The thumb piece of a latch on a mains supply module; 100,000 a year.

It goes on the end of a flat steel spring. Positions in mm: x right of the module's centreline, y back from its face (minus is forward), z from the middle of the blade.
- The blade is 0.8 thick and 7.6 wide, with its outer face at x 40.25. It runs from a shoulder at y -6 to its tip at y -18.
- Barbs stand out 0.3 from both edges, their steep sides at y -7.9 and -15.65.
- The thumb pushes it to the left with up to 20 N, for about 6 mm, and must not slip.
- It goes on by a straight push from the front and never comes off in use.
- It sits beside a mains inlet, so it must not feed a flame.

A small moulding in flame-retardant polycarbonate (V0) suits a part that is pressed over barbs: it gives a little and springs back.

The button is 13.8 long, 12.3 high and reaches from x 32 to 42.2, enough for a thumb. Three rounded ribs 0.6 high, at a pitch of 3.7, run across the direction in which the thumb would slip.

To keep the walls near 1.5, it is hollow from the inner side, with two pockets parted by a rib 0.9 thick at y -15. The mould opens along x, with half a degree of draft per side, and a slide from the rear forms the slot of 1 x 7.7.

The blade passes the rear wall and the rib. One pair of barbs snaps out behind each, with 0.2 to spare. Two holding places almost 8 apart also keep the button from rocking. The outer wall, 1.95 thick, lies right against the blade, but a push from outside lands on that wall and passes straight to the steel.

The part in FreeCAD (millimetres):

```python
"""Latch button."""

import math

import FreeCAD as App
import Part
from FreeCAD import Vector

WIDTH = 82.5
SHEET = 1
HALF = WIDTH / 2
CASE_X = HALF - SHEET  # outer face of the blade
BUTTON_X = (32, 42.2)
BUTTON_Y = (-20, -6.2)
BUTTON_H = 12.3
BUTTON_WALL = 1.5
BLADE_W = 7.6
BLADE_SLOT = 1
BUTTON_RIB, BUTTON_RIB_Y, GRIP_PITCH, GRIP_R = 0.9, -15, 3.7, 0.6
DRAFT = 1


def span(x, y0, y1, z0, z1, r0, r1):
    """A rectangle from its edges, with corner radius r0 at y0 and r1 at y1."""
    corners = [
        (y1, z0, r1, -1, 1),
        (y1, z1, r1, -1, -1),
        (y0, z1, r0, 1, -1),
        (y0, z0, r0, 1, 1),
    ]
    k = 1 - math.sqrt(0.5)
    edges = []
    last = Vector(x, y0 + r0, z0)
    for i, (y, z, r, sy, sz) in enumerate(corners):
        along_y = Vector(x, y + sy * r, z)
        along_z = Vector(x, y, z + sz * r)
        start, end = (along_y, along_z) if i % 2 == 0 else (along_z, along_y)
        edges.append(Part.LineSegment(last, start).toShape())
        if r > 0:
            middle = Vector(x, y + sy * r * k, z + sz * r * k)
            edges.append(Part.Arc(start, middle, end).toShape())
        last = end
    return Part.Wire(edges)


def drafted_block(x1, y0, y1, h, r0, r1):
    """A block from the inner side to x1, narrowing outwards, its end rounded."""
    x0 = BUTTON_X[0]
    d = (x1 - x0) * math.tan(math.radians(DRAFT / 2))
    base = span(x0, y0, y1, -h, h, r0, r1)
    end = span(x1, y0 + d, y1 - d, -h + d, h - d, max(r0 - d, 0), max(r1 - d, 0))
    block = Part.makeLoft([base, end], True, True)
    rim = [e for e in block.Edges if all(v.X > x1 - 0.01 for v in e.Vertexes)]
    return block.makeFillet(0.4, rim)


def button_pocket(y0, y1):
    h = BUTTON_H / 2 - BUTTON_WALL
    return drafted_block(CASE_X, y0, y1, h, 0.6, 0.6)


def button_pockets():
    """Two cores from the inner side, down to the blade's outer face."""
    lower = button_pocket(BUTTON_Y[0] + BUTTON_WALL, BUTTON_RIB_Y - BUTTON_RIB / 2)
    upper = button_pocket(BUTTON_RIB_Y + BUTTON_RIB / 2, BUTTON_Y[1] - BUTTON_WALL)
    return [lower, upper]


def button_slot():
    depth = BUTTON_Y[1] - BUTTON_RIB_Y + 1
    width = BLADE_W + 0.1
    return Part.makeBox(
        BLADE_SLOT, depth, width,
        Vector(CASE_X - BLADE_SLOT, BUTTON_Y[1] - depth, -width / 2),
    )


grips = [
    Part.makeCylinder(
        GRIP_R, BUTTON_H - 2,
        Vector(BUTTON_X[1], sum(BUTTON_Y) / 2 + i * GRIP_PITCH, -(BUTTON_H - 2) / 2),
    )
    for i in (-1, 0, 1)
]

button = drafted_block(BUTTON_X[1], BUTTON_Y[0], BUTTON_Y[1], BUTTON_H / 2, 1, 0)
button = button.multiFuse(grips)
for pocket in button_pockets():
    button = button.cut(pocket)
button = button.cut(button_slot()).removeSplitter()

result = button
Part.show(result)
```
